Design the wrist's fixed body, which hangs on the roll reducer and carries the tilting head. Origin: where roll axis x (forward) and tilt axis y (left) cross.

- At x = −248: the roll output, 180 mm across. Nine M10 on a 156 mm circle, in threes 18° apart, one three centred to the right; a 10 mm pin 60° below right.
- At y = 83: the tilt reducer's flange, 244 mm, pilot 200, ten M10 on 223 mm, the first 18° from x.
- Right side, ending by y = −79: a 60 × 78 × 10 bearing behind a 60 × 80 × 8 seal.
- From the back: a cartridge with a 112 × 8 collar, then 84 mm pressed in over 76 mm.
- Inside, in grease: two 82 mm bevel gears, one on each axis.
- Stop pads, 42 × 32 × 4, at x = −149, seated 53.5 mm above and below x.
- For the mastering gauge: two reamed holes, 6 mm wide and 8 mm deep, one in the top of the back flange's rim at x = −236, one in the left flange's rim at y = 71, 18° back from the top.

Peak load is 3,400 N m. We need 180 a year.

Two crossing bores, a grease room and two large flanges in one stiff body call for a casting. At 180 a year it is ductile iron, sand-cast with cores, then milled and painted.

The pads limit the neck, so it is 106 mm round, with flats raised to 53.5 mm. Its bore is 88 mm, 3 mm clear all round the gear that turns in it. That section has a modulus of 61,400 mm³, so 3,400 N m gives 55 MPa, far below the iron's yield.

The back flange is 200 mm across and 31 mm thick, with a 4 mm deep recess that centres the roll output. On the flange's raw cast front the screws' nine heads would bed in and lose preload, so that front carries 3 mm of stock, and each hole has a spot face 18 mm across, cut down to x = −224. That leaves 24 mm for the screws to clamp. The casting itself bars most straight tools from the front, so a back spot facer cuts these faces through the holes. The left end flares to 244 mm, which leaves a 22 mm wall round the 200 mm pilot for ten M10 threads, 20 mm deep. Machined faces and bores carry 3 mm of stock. Bearing and seal seats are bored from the right. The right end itself stops at y = −78, only 1 mm inside its limit. Left as cast, it could rub on the tilting head, since a sand casting of this size can stray by more than that. So this end carries 3 mm of stock too, and is faced to y = −78 along with the seats. An M8 hole in the neck lets old grease out.

The part in CadQuery (millimetres):

```python
"""Wrist body."""

import math
import cadquery as cq

FOREARM = 1280
STOCK = 3
DRAFT = 1.5
PITCH = {3: 0.5, 4: 0.7, 5: 0.8, 6: 1, 8: 1.25, 10: 1.5, 12: 1.75, 16: 2, 20: 2.5, 24: 1.5, 36: 3}  # M24 is fine
TAP_DRILL = {3: 2.5, 4: 3.3, 5: 4.2, 6: 5, 8: 6.8, 10: 8.5, 12: 10.2, 16: 14, 20: 17.5, 24: 22.5, 36: 33}
CLEAR = {3: 3.4, 4: 4.5, 5: 5.5, 6: 6.6, 8: 9, 10: 11, 12: 13.5, 16: 17.5, 20: 24}
DRILL_POINT = 140
JIG_DRILL_POINT = 118


class WRIST:
    """cycloidal reducer RV-F, 1400 N m, 101:1, with main bearings and lip seal"""

    od, pilot, length, seat, face = 244, 200, 95, 70, 22
    pcd, bolts, bolt, bolt_length = 223, 10, 10, 65
    carrier, out_pcd, group, spread = 180, 156, 3, 18


PILOT_LENGTH = 12
RECESS = 4
CLOCKING_ANGLE = 150
BEARING_OD = 78  # 6812
SHORT_DOWEL_D = 10
SHORT_DOWEL_LENGTH = 24
NECK_PAD_X = -149
NECK_FLAT = 53.5
ROLL_X = 1032
NECK_D, NECK_FLANGE_D, NECK_FLANGE_T, NECK_BORE, HEAD_RIGHT, BEND_Y = 106, 200, 24, 84, -78, 153


def polar(r, angle):
    return r * math.cos(math.radians(angle)), r * math.sin(math.radians(angle))


def circle_of(pcd, count):
    return [polar(pcd / 2, 180 / count + 360 * k / count) for k in range(count)]


def outline(points):
    """A sketch through (x, y) or (x, y, corner radius)."""
    corners = [p[:2] for p in points]
    sketch = cq.Sketch().polygon([*corners, corners[0]])
    for x, y, radius in (p for p in points if len(p) > 2):
        sketch = sketch.vertices(cq.selectors.NearestToPointSelector((x, y, 0))).fillet(radius).reset()
    return sketch


def about_x(points):
    """Revolves a section of (x, r) about the x axis."""
    return cq.Workplane("XY").placeSketch(outline(points)).revolve(360, (0, 0, 0), (1, 0, 0))


def about_y(points):
    """Revolves a section of (r, y) about the y axis."""
    return cq.Workplane("XY").placeSketch(outline(points)).revolve(360, (0, 0, 0), (0, 1, 0))


def drilled(plane, at, d, depth, drill_d, drill_depth, tip=DRILL_POINT):
    """Cutters for finished holes and their drill points, going in along the plane's normal."""
    end = drill_depth + drill_d / 2 / math.tan(math.radians(tip / 2))
    section = [(0, 0), (d / 2, 0), (d / 2, depth), (drill_d / 2, depth), (drill_d / 2, drill_depth), (0, end)]
    cutter = cq.Workplane("XZ").polyline(section).close().revolve(360, (0, 0, 0), (0, 1, 0)).val()
    return cq.Workplane(plane).pushPoints(at).eachpoint(lambda loc: cutter.moved(loc), True)


def taps(plane, at, d, depth):
    return drilled(plane, at, d, depth, TAP_DRILL[d], depth + 3 * PITCH[d])


def reams(plane, at, d, depth, tip=DRILL_POINT):
    return drilled(plane, at, d, depth, d - 0.25, depth + 0.5, tip)


def zero_hole(origin, inward):
    """One of the two reamed holes beside a joint that line up at its zero, for the mastering gauge"""
    return reams(cq.Plane(origin=origin, normal=inward), [(0, 0)], 6, 8.5, JIG_DRILL_POINT)


def carrier_bolts(unit):
    """Three groups, between the reducer's crankshafts."""
    return [polar(unit.out_pcd / 2, 90 + 120 * g + unit.spread * (k - (unit.group - 1) / 2)) for g in range(3) for k in range(unit.group)]


NECK_BACK = ROLL_X - FOREARM
BEND_ZERO = 252  # between two of the reducer's bolts
ROLL_OUT_AT = cq.Plane(origin=(NECK_BACK, 0, 0), xDir=(0, 0, 1), normal=(1, 0, 0))

r, flange, seat_y = NECK_D / 2, NECK_BACK + NECK_FLANGE_T, BEND_Y - WRIST.seat
front = NECK_BACK - RECESS - STOCK


def wrist_body_body():
    neck = about_x([
        (0, 0),
        (0, r),
        (flange + 50, r, 60),
        (flange + STOCK, 65, 4),
        (flange + STOCK, NECK_FLANGE_D / 2, 4),
        (front, NECK_FLANGE_D / 2),
        (front, 0),
    ])
    head = about_y([
        (0, HEAD_RIGHT - STOCK),
        (r + 4, HEAD_RIGHT - STOCK, 5),
        (r + 6, 34, 8),
        (WRIST.od / 2, seat_y - 32, 8),
        (WRIST.od / 2, seat_y + STOCK),
        (0, seat_y + STOCK),
    ])
    x0, x1 = NECK_PAD_X - 25, -96
    pad = (
        cq.Workplane("XY", origin=((x0 + x1) / 2, 0, 0))
        .placeSketch(cq.Sketch().rect(x1 - x0, 40).vertices().fillet(5))
        .extrude(NECK_FLAT, both=True, taper=DRAFT)
    )
    return neck.union(head).union(pad)


def wrist_body_room():
    cored, back = NECK_BORE / 2 - STOCK, BEND_Y - WRIST.length - 2
    neck = about_x([
        (NECK_BACK - 15, 0),
        (NECK_BACK - 15, WRIST.carrier / 2 - STOCK),
        (NECK_BACK - STOCK, WRIST.carrier / 2 - STOCK),
        (NECK_BACK - STOCK, cored),
        (NECK_BACK + 78, cored),
        (NECK_BACK + 83, 44),
        (0, 44),
        (0, 0),
    ])
    head = about_y([
        (0, HEAD_RIGHT - 5),
        (35, HEAD_RIGHT - 5),
        (35, -50),
        (47, -46),
        (47, back),
        (WRIST.pilot / 2 - STOCK, back),
        (WRIST.pilot / 2 - STOCK, back + 40),
        (0, back + 40),
    ])
    return neck.union(head)


wrist = wrist_body_body().cut(wrist_body_room())

# Roll flange: its face, the carrier's recess and the bore
wrist = wrist.cut(
    about_x([
        (front, 0),
        (front, NECK_FLANGE_D / 2 + 2),
        (NECK_BACK - RECESS, NECK_FLANGE_D / 2 + 2),
        (NECK_BACK - RECESS, WRIST.carrier / 2),
        (NECK_BACK, WRIST.carrier / 2),
        (NECK_BACK, 113 / 2),
        (NECK_BACK + 8, 113 / 2),
        (NECK_BACK + 8, NECK_BORE / 2),
        (NECK_BACK + 84, NECK_BORE / 2),
        (NECK_BACK + 84, 0),
    ])
)
bolt_holes = (
    cq.Workplane(ROLL_OUT_AT)
    .workplane(offset=-RECESS)
    .pushPoints(carrier_bolts(WRIST))
    .circle(CLEAR[10] / 2)
    .extrude(RECESS + NECK_FLANGE_T + 1)
)
spots = (  # cut from behind, through the holes
    cq.Workplane(ROLL_OUT_AT)
    .workplane(offset=NECK_FLANGE_T)
    .pushPoints(carrier_bolts(WRIST))
    .circle(18 / 2)
    .extrude(STOCK)
)
wrist = wrist.cut(bolt_holes).cut(spots)

# For a short dowel that stands half in each of two faces
wrist = wrist.cut(reams(ROLL_OUT_AT, [polar(WRIST.out_pcd / 2, CLOCKING_ANGLE)], SHORT_DOWEL_D, SHORT_DOWEL_LENGTH / 2 + 1))

# Seat, pilot and bolts of the wrist reducer's case
pilot_end = seat_y - PILOT_LENGTH - 1
wrist = wrist.cut(
    about_y([
        (0, pilot_end),
        (WRIST.pilot / 2, pilot_end),
        (WRIST.pilot / 2, seat_y),
        (WRIST.od / 2 + 2, seat_y),
        (WRIST.od / 2 + 2, seat_y + STOCK),
        (0, seat_y + STOCK),
    ])
)
thread = WRIST.bolt_length - WRIST.seat + WRIST.face + 2 * PITCH[WRIST.bolt]
wrist = wrist.cut(taps(cq.Plane.named("XZ", (0, seat_y, 0)), circle_of(WRIST.pcd, WRIST.bolts), WRIST.bolt, thread))

# The end's face, which runs close to the tilting head, and the bearing's seat
wrist = wrist.cut(
    about_y([
        (0, HEAD_RIGHT - STOCK),
        (NECK_D / 2 + 6, HEAD_RIGHT - STOCK),
        (NECK_D / 2 + 6, HEAD_RIGHT),
        (40, HEAD_RIGHT),
        (40, HEAD_RIGHT + 9),
        (BEARING_OD / 2, HEAD_RIGHT + 9),
        (BEARING_OD / 2, HEAD_RIGHT + 20),
        (0, HEAD_RIGHT + 20),
    ])
)

# Where old grease leaves the forearm: in this part's neck, beyond the roll reducer
wrist = wrist.cut(taps(cq.Plane(origin=(-108, 0, NECK_FLAT), normal=(0, 0, -1)), [(0, 0)], 8, 10))

zero_x, zero_z = polar(WRIST.od / 2 + 0.5, -BEND_ZERO)
wrist = wrist.cut(zero_hole((NECK_BACK + NECK_FLANGE_T / 2, 0, NECK_FLANGE_D / 2 + 0.5), (0, 0, -1)))
wrist = wrist.cut(zero_hole((zero_x, seat_y - 12, zero_z), (-zero_x, 0, -zero_z)))

result = wrist
```
